- The turning column of a 20 kg robot arm. It carries the shoulder drive and both large motors, and encloses the base gears in grease.
- Origin: base axis, on the base reducer's top face; x forward, y left, z up.
- Base reducer: 200 spigot, eleven M10 screws on a 220 circle at 30° steps, none at +y.
- Gear shaft on this axis, located lengthways by the reducer: bearing 100 across at z 43 to 53, seal 80 across above it. A 60 mm cable tube passes through.
- Base motor: shaft down at y 116, flange at z 80, 110 spigot, four M8 on 145.
- Shoulder axis: along y at x 150, z 220. Reducer at y −85: spigot 186 by 56 deep, sixteen M8 on 204. Motor at y 18: 110 spigot, four M8 on 145.
- Shoulder torque: 3,300 N m peak. The arm's buffer strikes 201 mm from the shoulder axis, with the arm 101.5° back or 161.5° forward of upright. In a crash it strikes with up to 38 kN, at which its pin bends.
- Also screwed on: a hood by three M5 brackets, a motor guard by two M4, the stop block by two M6, two cable brackets by two M6 and two M5, an M10 eye bolt and an M8 grease plug.
- 300 a year.

Gear room, motor deck and shoulder barrel have to hold their places to each other under 3,300 N m, so they are one casting. Ductile iron gives the stiffness and stands the buffer's blow. A sand casting with a core makes the closed gear room and the hollow upright.

A flat table lies on the base reducer. From it an upright leans forward to a barrel 228 mm across, round the 186 mm seat. Sixteen M8 screws at 25 kN hold 16 × 25 × 0.102 × 0.15 = 6.1 kN m by friction, nearly twice the peak.

The shoulder reducer's seat and the motor's pilot bore are cut from the same side, so that the motor's shaft runs true in the reducer. The gear shaft's upper bearing has 1 mm of room above it, because the reducer already locates that shaft.

For the buffer there is a lug in front and a milled seat for a stop block behind. Four M10 threads in the table's sides take lifting brackets.

The model, in CadQuery:

```python
"""Turret. z is counted from the foot of the base: the base reducer's top face, the brief's datum, lies at z = 305."""

import math
import cadquery as cq

J2_X = 150
J2_Z = 525
DRAFT, STOCK, LEAD_IN = 0.022, 3, 0.5
PITCH = {3: 0.5, 4: 0.7, 5: 0.8, 6: 1, 8: 1.25, 10: 1.5, 12: 1.75, 16: 2}
TABLE_Z, TABLE_TOP, DECK_Z = 305, 348, 385
J1_PILOT = 200
J1_CASE_CIRCLE = 220
J1_MODULE = 2
J1_PINION = 24
J1_WHEEL = 92
J1_MOTOR_Y = J1_MODULE * (J1_PINION + J1_WHEEL) / 2
STOP_R = 138  # base and turret are tapped here for the optional J1 stop, which this arm hasn't
RISER_D = 44
CLAMP_HALF = 24
CASE_Y = -85
J2_OD = 224
J2_PILOT = 186
J2_DEEP = 56
J2_CASE_CIRCLE = 204
BARREL_R, UPRIGHT_Y, J2_MOTOR_Y, EYE_Y, EYE_Z = 114, 48, 18, -58, 642
BUFFER_Y = -62
BUFFER_LUG_X = 188
STOP_BLOCK_Z = 410
HOOD_T = 3
HOOD_DRAFT = 3
BIG_SIDE, BIG_PILOT, BIG_CIRCLE = 130, 110, 145  # AC servo motor 130 square, 200 V 3.5 kW
J1_BEARING = (80, 100, 10)
SEAL_60 = (60, 80, 8)
FIT = "H7"


def contour(corners, inset=0.0):
    """Start, middle and end of each rounded corner (u, v, radius) of an outline, moved inward by inset."""
    p = [cq.Vector(u, v, 0) for u, v, _ in corners]
    hand = math.copysign(1, sum(a.cross(b).z for a, b in zip(p, p[1:] + p[:1])))
    arcs = []
    for k, (_, _, r) in enumerate(corners):
        a, b = (p[k] - p[k - 1]).normalized(), (p[(k + 1) % len(p)] - p[k]).normalized()
        turn = math.atan2(a.cross(b).z, a.dot(b))
        tip = p[k] + cq.Vector(-a.y - b.y, a.x + b.x, 0) * (hand * inset / (1 + a.dot(b)))
        r = max(r - math.copysign(1, turn * hand) * inset, 1)
        leg = r * math.tan(abs(turn) / 2)
        arc = (tip - a * leg, tip + (b - a).normalized() * (r / math.cos(turn / 2) - r), tip + b * leg)
        arcs.append([(q.x, q.y) for q in arc])
    return arcs


def outline(workplane, corners, inset=0.0):
    arcs = contour(corners, inset)
    path = workplane.moveTo(*arcs[0][0]).threePointArc(*arcs[0][1:])
    for start, middle, end in arcs[1:]:
        path = path.lineTo(*start).threePointArc(middle, end)
    return path.close()


def block(view, corners, levels, edge=(0, 0)):
    """A loft through levels (h, inset) or (h, inset, other corners), its two ends rounded by edge."""
    wires = []
    for h, inset, *other in levels:
        workplane = cq.Workplane(view, origin=(0, h, 0) if view == "XZ" else (0, 0, h))
        wires.append(outline(workplane, other[0] if other else corners, inset).val())
    body = cq.Workplane(obj=cq.Solid.makeLoft(wires, True)).clean()
    axis = "Y" if view == "XZ" else "Z"
    for end, radius in zip("<>", edge):
        if radius:
            body = body.faces(end + axis).edges().fillet(radius)
    return body


def drafted(low, parting, high):
    """Levels that lean in from the parting."""
    return [(h, abs(h - parting) * DRAFT) for h in sorted({low, min(max(parting, low), high), high})]


def oblong(u0, u1, v0, v1, r):
    return [(u0, v0, r), (u1, v0, r), (u1, v1, r), (u0, v1, r)]


def square(half, r, u=0, v=0):
    return oblong(u - half, u + half, v - half, v + half, r)


def circle(d, angles, u=0, v=0):
    """Places on a pitch circle."""
    return [(u + d / 2 * math.cos(math.radians(a)), v + d / 2 * math.sin(math.radians(a))) for a in angles]


def spaced(count, first=0):
    return [first + 360 * k / count for k in range(count)]


def grid(us, vs):
    return [(u, v) for u in us for v in vs]


def spun(profile):
    """A half section (r, z), turned about z."""
    return cq.Workplane("XZ").polyline(profile).close().revolve(360, (0, 0, 0), (0, 1, 0))


def side(name, h, points=((0, 0),)):
    """The plane that looks toward name ("+y", "-y", "+z" or "-z") at h, and points of that view on it."""
    way = int(name[0] + "1")
    if name[1] == "y":
        plane, hand = cq.Plane((0, h, 0), (1, 0, 0), (0, way, 0)), -way
    else:
        plane, hand = cq.Plane((0, 0, h), (1, 0, 0), (0, 0, way)), way
    return plane, [(p[0], p[1] * hand, *p[2:]) for p in points]


def placed(tool, plane, points):
    return [tool.val().moved(plane.location * cq.Location((u, v, 0))) for u, v in points]


def stepped(steps, above=0, point=0, lead=0):
    """A tool of steps (d, depth), led in at its mouth and at each inner seat whose ledge has room for it."""
    profile, z = [(0, above)], above
    for k, (d, depth, *fit) in enumerate(steps):
        if k:
            lead = LEAD_IN if fit and steps[k - 1][0] - d > 4 * LEAD_IN else 0
        profile += [(d / 2 + lead, z), (d / 2, z - lead), (d / 2, -depth)]
        z = -depth
    return spun(list(dict.fromkeys(profile + [(0, z - point)])))


def holes(plane, points, d, depth, kind="through", head=(), above=0):
    """Like holes in a face. kind: through, flat (bottom), tap, tap only (in a bore). head: counterbore (d, depth). above: metal over the face."""
    if kind == "tap only":
        return placed(stepped([(d, depth)]), plane, points)
    steps = [head] if head else []
    if kind == "tap":
        steps.append((d, depth))
        d, depth = round(d - PITCH[d], 2), depth + 3 * PITCH[d]
    elif kind == "through":
        depth += 0.5
    return placed(stepped(steps + [(d, depth)], above, 0 if kind == "flat" else 0.3 * d), plane, points)


def seat(plane, points, steps, lead=LEAD_IN):
    """A stepped bore (d, depth, FIT if something is seated in it), led in at its mouth and at each seat."""
    return placed(stepped(steps, lead=lead), plane, points)[0]


def pocket(plane, corners, high):
    """An outline milled down to the plane from high above it."""
    return outline(cq.Workplane(plane), corners).extrude(high)


def motor_holes(u=0, v=0):
    return circle(BIG_CIRCLE, spaced(4, 45), u, v)


TURRET_HOOD = [(260, 580, 28), (260, 484, 45), (188, 356, 34), (-38, 356, 34), (-82, 402, 34), (-82, 608, 30), (-46, 646, 26), (44, 646, 22), (76, 624, 14), (214, 624, 26)]
HOOD_SLOPE = math.tan(math.radians(HOOD_DRAFT))
BRACKET_BACK = 15


def bracket_places(corners, y, spots):
    """Where the brackets stand inside a hood's rim: on edge k, a share of the way along it, rise above the face; their +y points out of the hood."""
    rim = [cq.Vector(u, 0, v) for u, v, _ in corners]
    middle = sum(rim, cq.Vector(0, 0, 0)) * (1 / len(rim))
    normal = cq.Vector(0, 1, 0)
    places = []
    for k, share, rise in spots:
        a, b = rim[k], rim[(k + 1) % len(rim)]
        out = (b - a).normalized().cross(normal)
        out = out * math.copysign(1, out.dot(a - middle))
        origin = a + (b - a) * share - out * (HOOD_T + BRACKET_BACK + rise * HOOD_SLOPE) + normal * (y + rise)
        places.append(cq.Plane(origin, out.cross(normal), normal))
    return places


TURRET_BRACKETS = bracket_places(TURRET_HOOD, UPRIGHT_Y, [(0, 0.58, 0), (1, 0.36, 11), (8, 0.53, 0)])
J1_CASE_POINTS = circle(J1_CASE_CIRCLE, [a for a in spaced(12) if a != 90])  # none under the pinion
GUARD_POINTS, HARNESS_POINTS, HARNESS_Z = [(73, 495), (73, 555)], [(-122, -20), (-105, -20)], TABLE_TOP + 2
STOP_BLOCK_POINTS = grid((-26,), (BUFFER_Y + 9, BUFFER_Y + 23))
TURRET_CLAMP_AT = cq.Plane((-RISER_D / 2, 0, DECK_Z + 1), (0, -1, 0), (0, 0, 1))  # the loom's upper clamp stands at the cable well
TURRET_PORT = side("+z", DECK_Z + 1, [(-62, 18)])
J1_BEARING_FLOAT = 1  # the reducer alone locates the centre gear; the outer ring of its upper bearing slides in the turret with room above it

TURRET_CUTS = [
    cq.Workplane("XY", origin=(-160, -130, TABLE_Z - 6)).box(360, 325, 6, centered=False),  # the open face of the table
    seat(*side("-z", TABLE_Z), [(J1_PILOT, 7, FIT), (194, 39), (J1_BEARING[1], 53 + J1_BEARING_FLOAT, FIT), (92, 55), (SEAL_60[1], 64, FIT), (64, 86)]),
    seat(*side("-y", CASE_Y - STOCK - 1, [(J2_X, J2_Z)]), [(2 * BARREL_R + 10, STOCK + 1)], lead=0),
    seat(*side("-y", CASE_Y, [(J2_X, J2_Z)]), [(J2_PILOT, J2_DEEP + 4, FIT)]),
    seat(*side("-y", J2_MOTOR_Y - 28, [(J2_X, J2_Z)]), [(BIG_PILOT, 29, FIT)], lead=0),  # the motor's pilot, in line with the reducer's
    pocket(*side("+y", UPRIGHT_Y, oblong(20, 82, DECK_Z + 12, 660, 11)), STOCK),
    *[pocket(plane, oblong(-12, 12, -10, 28, 5.5), 10) for plane in TURRET_BRACKETS],
    pocket(*side("+y", UPRIGHT_Y, oblong(-90, 90, DECK_Z, DECK_Z + 24, 11)), 135),  # the J1 motor's deck
    seat(*side("+y", J2_MOTOR_Y + STOCK + 1, [(J2_X, J2_Z)]), [(BIG_SIDE + 4, STOCK + 1)], lead=0),
    pocket(*side("+y", J2_MOTOR_Y, square(68, 11, J2_X, J2_Z)), STOCK + 1),
    seat(*side("+y", J2_MOTOR_Y, [(J2_X, J2_Z)]), [(BIG_PILOT, LEAD_IN)]),
    seat(*side("+z", DECK_Z, [(0, J1_MOTOR_Y)]), [(BIG_PILOT, 6, FIT), (58, 24)]),
    pocket(*side("+z", HARNESS_Z, oblong(-140, -74.5, -42, 0, 11)), 4),
    pocket(*side("+z", STOP_BLOCK_Z, oblong(-76, -13, BUFFER_Y - 4, 12, 11)), 42),
    pocket(TURRET_CLAMP_AT, oblong(-CLAMP_HALF - 3, CLAMP_HALF + 3, -35, 9, 11), STOP_BLOCK_Z - DECK_Z - 1),
]

TURRET_HOLES = [
    *holes(*side("-z", TABLE_Z, J1_CASE_POINTS), 10, 20, "tap"),
    *holes(*side("-z", TABLE_Z, [(STOP_R, 0)]), 12, 20, "tap"),
    *holes(*side("-z", TABLE_Z, [(-134, -48), (-128, 66), (140, 78), (68, -112)]), 6.6, 48),  # clamping holes
    *holes(*side("-y", CASE_Y, circle(J2_CASE_CIRCLE, spaced(16, 11.25), J2_X, J2_Z)), 8, 17, "tap"),
    *holes(*side("+y", J2_MOTOR_Y, motor_holes(J2_X, J2_Z)), 8, 16, "tap"),
    *holes(*side("+y", UPRIGHT_Y, GUARD_POINTS), 4, 10, "tap"),
]
for bracket in TURRET_BRACKETS:
    TURRET_HOLES += holes(bracket, [(0, 0)], 5, 10, "tap")
for name, y in (("+y", 153), ("-y", -125)):  # for transport
    TURRET_HOLES += holes(*side(name, y, grid((-58, 58), (TABLE_Z + 17,))), 10, 15, "tap", above=1)
TURRET_HOLES += [
    *holes(*side("+z", DECK_Z, motor_holes(0, J1_MOTOR_Y)), 8, 16, "tap"),
    *holes(*side("+z", HARNESS_Z, HARNESS_POINTS), 6, 12, "tap"),
    *holes(*side("+z", EYE_Z + 3, [(J2_X, EYE_Y)]), 10 - PITCH[10], 23, "flat", (27, 3), 2),
    *holes(*side("+z", EYE_Z, [(J2_X, EYE_Y)]), 10, 17.5, "tap only"),
    *holes(TURRET_CLAMP_AT, grid((-14, 14), (-19,)), 5, 10, "tap"),
    *holes(*side("+z", STOP_BLOCK_Z, STOP_BLOCK_POINTS), 6, 12, "tap"),
    *holes(*TURRET_PORT, 8, 13, "tap", (18, 1), 5),
    *holes(*TURRET_PORT, 6, 42),
]
for name, y in (("+y", UPRIGHT_Y + 2), ("-y", CASE_Y - STOCK)):  # clamping holes
    TURRET_HOLES += holes(*side(name, y, circle(J2_CASE_CIRCLE, (22.5, 67.5, 112.5, 247.5, 270, 337.5), J2_X, J2_Z)), 8, 69)


def turret_body():
    """The table, the deck of the J1 motor, and the upright that leans forward to the J2 barrel."""
    r, top = BARREL_R, J2_Z + BARREL_R
    slab = lambda y, x0, x1: (y, 0, oblong(x0, x1, TABLE_Z - 6 + abs(y) * DRAFT, TABLE_TOP + 5 - abs(y) * DRAFT, 4))
    deck = lambda y, low: (y, abs(y) * DRAFT, oblong(-74, 72, low, DECK_Z + 6, 8))
    body = block("XZ", None, [slab(-125, -112, 75), slab(-86, -148, 100), slab(0, -152, 168), slab(84, -142, 166), slab(132, -110, 106), slab(153, -80, 78)])
    body = body.union(block("XZ", [(50, TABLE_Z - 5, 5), (174, TABLE_Z - 5, 5), (180, 350, 30), (J2_X + r, J2_Z - 31, r - 1), (J2_X + r, top, r - 1), (J2_X - r, top, r - 1), (J2_X - r, 470, 100)],
                            drafted(CASE_Y + 8, 0, UPRIGHT_Y + 2), (2.5, 0)))
    body = body.union(block("XZ", None, [(UPRIGHT_Y, 0, [(172, 340, 2), (247, 468, 2), (226, 480, 2), (144, 340, 2)]),
                                         (UPRIGHT_Y + 12, 0, [(171, 340.3, 2), (237, 452, 2), (217, 463, 2), (145, 340.3, 2)]),
                                         (88, 0, [(162, 341, 2), (176, 356, 2), (160, 364, 2), (147, 341, 2)])]))  # the cheek under the hood's slanted seam
    rim = (J2_OD - 4) / 2
    body = body.union(cq.Workplane(obj=cq.Solid.makeCone(rim, rim + 14 * DRAFT, 14, cq.Vector(J2_X, CASE_Y - STOCK, J2_Z), cq.Vector(0, 1, 0))))
    body = body.union(block("XZ", None, [deck(-52, TABLE_TOP - 15), deck(0, TABLE_TOP - 15), deck(148, TABLE_TOP - 15), deck(158, TABLE_TOP + 3), deck(183, TABLE_TOP + 8)]))
    body = body.union(block("XZ", [(-46, 330, 6), (110, 330, 6), (110, 470, 6), (6, 464, 22), (-42, 428, 25)], drafted(CASE_Y + 6, 0, 0), (3, 0)))
    body = body.cut(block("XZ", [(-18, 380, 5), (40, 380, 5), (20, 424, 5), (-12, 422, 5)], [(CASE_Y + 5, 0), (CASE_Y + 9, 2)]))  # the sunk panel
    body = body.union(block("XZ", oblong(-62, -20, 332, STOP_BLOCK_Z + 5, 3), drafted(BUFFER_Y, 0, 0), (2, 0)))  # the seat of the back stop
    body = body.cut(block("XZ", None, [(y, 0, oblong(-170, x, z, 390, 10)) for y, x, z in ((-60, -77, 356), (-104, -73, 312), (-130, -69, 311))]))  # the loom's way under the lower arm
    # The J2 buffer lands here, and its boss passes the lower step; the lug runs on to the parting
    for x, y in ((BUFFER_LUG_X, BUFFER_Y + 1), (BUFFER_LUG_X - 5, CASE_Y)):
        body = body.union(block("XZ", oblong(120, x, TABLE_Z - 4, 364, 6), drafted(y, 0, 0), (3, 0)))
    body = body.union(block("XZ", oblong(J2_X - 20, J2_X + 20, top - 15, EYE_Z + 5, 5), drafted(EYE_Y - 17, 0, 12)))
    # the inside corner between the table and the rib
    corner = cq.Vertex.makeVertex(30, CASE_Y + 6, TABLE_TOP + STOCK)
    inside = min(body.edges().vals(), key=lambda e: e.distance(corner))
    return body.newObject([inside]).fillet(5)


def turret_core():
    """The gear room of J1, the cable well above it, the upright's hollow, and the rooms of the J2 reducer and motor"""
    cores = spun([(0, TABLE_Z - 40), (92, TABLE_Z - 40), (92, TABLE_Z + 32), (88, TABLE_Z + 36), (30, TABLE_Z + 36), (26, TABLE_Z + 40),
                  (26, DECK_Z + 3), (33, DECK_Z + 3), (33, 500), (0, 500)])
    room = spun([(0, -170), (48, -170), (48, -80), (52, -76), (81, -76), (89, -68), (89, 40), (0, 40)])
    cores = cores.union(cq.Workplane(obj=placed(room, *side("-y", CASE_Y, [(J2_X, J2_Z)]))[0]))
    cores = cores.union(block("XZ", square(72, 13, J2_X, J2_Z), drafted(J2_MOTOR_Y + STOCK, 90, 90), (2, 0)))
    cores = cores.union(block("XY", oblong(-42, 42, 64, 146, 16), drafted(TABLE_Z + 11, TABLE_Z + 11, DECK_Z - 20), (4, 4)))
    cores = cores.union(block("XZ", [(80, 362, 10), (166, 362, 10), (190, 408, 8), (80, 418, 10)], drafted(-64, 0, 90), (6, 0)))
    return cores.union(block("XZ", [(0, 394, 8), (100, 394, 8), (100, 444, 8), (66, 478, 8), (0, 478, 8)], drafted(-8, 0, 84), (6, 0)))


turret = turret_body().cut(turret_core())
# Faces, pockets and bores one by one, then all holes
for tool in TURRET_CUTS:
    turret = turret.cut(tool)
turret = cq.Workplane(obj=turret.val().cut(*TURRET_HOLES)).clean()

result = turret
```
